This frame ends the welded bow cage of a flooded underwater vehicle and passes a 1,000 N forward pull from the nose into the cage. All places are from the hull's axis: four 63.5 × 6.35 mm angles with outer faces at 130 mm; four 25.4 mm nose rods at 145 mm sideways and 42 mm up or down; M10 bolts 150 mm to each side, which tie in a 240 mm housing that slides through the middle. Cables with 22 mm plugs pass in the four corners. A mast stands on the aft face 150 mm up, with a 20 mm plug through the frame and M5 screws 21 mm each side; trapped air must escape beside it. Below a deck line 104 mm up, a foam shell bored to 206.3 mm radius slides over the frame; above it the hull's radius is 225 mm. Six small lugs are welded to the front face. Two a year, in seawater.

Everything here lies in one plane, so a laser-cut plate does it. 6061 welds to the angles and is anodised with them.

Each rod brings 250 N, about 29 mm from the nearest angle. Over a strip as wide as the rod, 6.35 mm plate sees 6 × 250 × 29 / (25.4 × 6.35²) = 42 MPa, against about 105 MPa for welded 6061.

The outline is 205 mm in radius below the deck line, so the shell slides on with 1.3 mm to spare, and 225 mm above it. The 246 mm bore clears the housing by 3 mm. Slots 6.95 mm wide place the angles for welding. Corner notches 32 mm wide pass the plugs even with a rubber lining, and leave 8 mm of metal to the slots.

A 24 mm hole passes the mast's plug, between two M5 threads. Two 5 mm holes, 157 mm up, let the air out.

The part in FreeCAD (millimetres):

```python
"""Bow frame. From the hull's axis X runs to starboard and Y up; Z runs aft from the front face."""

import math

import FreeCAD as App
import Part
from FreeCAD import Vector

HULL_R = 225
PLATE = 6.35
CORE = 130  # half width of the square over the four stringers
LEG = 63.5  # stringer angle
FIT, WELD_GAP = 0.3, 0.15  # play on each side in laser-cut slots; the jig holds a piece this near to the face that places it
FRAME_BORE = 246  # a housing rides on its chocks, 3 clear of the metal
CABLE_WAY = 32
CABLE_WAY_R = 140
BOLT_R = 150
BOW_FRAME_R = 205  # the bow shell laps over this frame below the deck
BOW_VENT_D, BOW_VENTS = 5, [(y, 157) for y in (-34, 34)]  # the bow shell's air leaves past the mast
SILL_Z = 104
NOSE_ROD_D, NOSE_RODS = 25.4, [(y, z) for y in (-145, 145) for z in (-42, 42)]
PLUG_HOLE = 24
MAST_SCREW_D = 5  # M5, tapped through the plate
MAST_SCREW_Y = 21
CLEAR = {3: 3.4, 4: 4.5, 5: 5.5, 6: 6.6, 8: 9, 10: 11, 12: 13.5}
QUARTERS = (0, 90, 180, 270)  # about the hull's axis: deck, port, belly, starboard

AXIS = Vector(0, 0, 1)


def extruded(edges):
    """A piece of the plate's thickness within the closed outline."""
    return Part.Face(Part.Wire(edges)).extrude(Vector(0, 0, PLATE))


def line(a, b):
    return Part.LineSegment(Vector(*a), Vector(*b)).toShape()


def arc(a, b, c):
    return Part.Arc(Vector(*a), Vector(*b), Vector(*c)).toShape()


def holes(points, d):
    return [Part.makeCylinder(d / 2, PLATE, Vector(x, y, 0)) for x, y in points]


def stringer_slots(thickness, play=FIT):
    """The four stringers pass through these; thick plate needs a wider cut."""
    out, tip, back = CORE + WELD_GAP, CORE - LEG - FIT, CORE + WELD_GAP - max(PLATE + 2 * play, 0.75 * thickness)
    points = [(out, out), (tip, out), (tip, back), (back, back), (back, tip), (out, tip), (out, out)]
    slot = extruded(Part.makePolygon([Vector(x, y, 0) for x, y in points]).Edges)
    return [slot.rotated(Vector(0, 0, 0), AXIS, a) for a in QUARTERS]


def cable_ways():
    x, r = CABLE_WAY_R, CABLE_WAY / 2
    way = extruded([
        line((-x, -r), (x, -r)),
        arc((x, -r), (x + r, 0), (x, r)),
        line((x, r), (-x, r)),
        arc((-x, r), (-x - r, 0), (-x, -r)),
    ])
    return [way.rotated(Vector(0, 0, 0), AXIS, a) for a in (45, 135)]


STRAP_BOLTS = [(-BOLT_R, 0), (BOLT_R, 0)]
MAST_HOLES = [(y, BOLT_R) for y in (-MAST_SCREW_Y, MAST_SCREW_Y)]

# the frame's circle, with the full hull radius above the sill
inner = math.sqrt(BOW_FRAME_R**2 - SILL_Z**2)
outer = math.sqrt(HULL_R**2 - SILL_Z**2)
frame = extruded([
    arc((-inner, SILL_Z), (0, -BOW_FRAME_R), (inner, SILL_Z)),
    line((inner, SILL_Z), (outer, SILL_Z)),
    arc((outer, SILL_Z), (0, HULL_R), (-outer, SILL_Z)),
    line((-outer, SILL_Z), (-inner, SILL_Z)),
])

# turned so that the bore's seam falls in a cable way
bore = Part.makeCylinder(FRAME_BORE / 2, PLATE).rotated(Vector(0, 0, 0), AXIS, 45)
frame = frame.cut(bore)
frame = frame.cut(cable_ways())
frame = frame.cut(stringer_slots(PLATE))
frame = frame.cut(
    holes(STRAP_BOLTS, CLEAR[10])
    + holes([(0, BOLT_R)], PLUG_HOLE)  # for the mast's plug
    + holes(BOW_VENTS, BOW_VENT_D)
    + holes(NOSE_RODS, NOSE_ROD_D + 2 * WELD_GAP)
    + holes(MAST_HOLES, MAST_SCREW_D)
)

result = frame.removeSplitter()
Part.show(result)
```
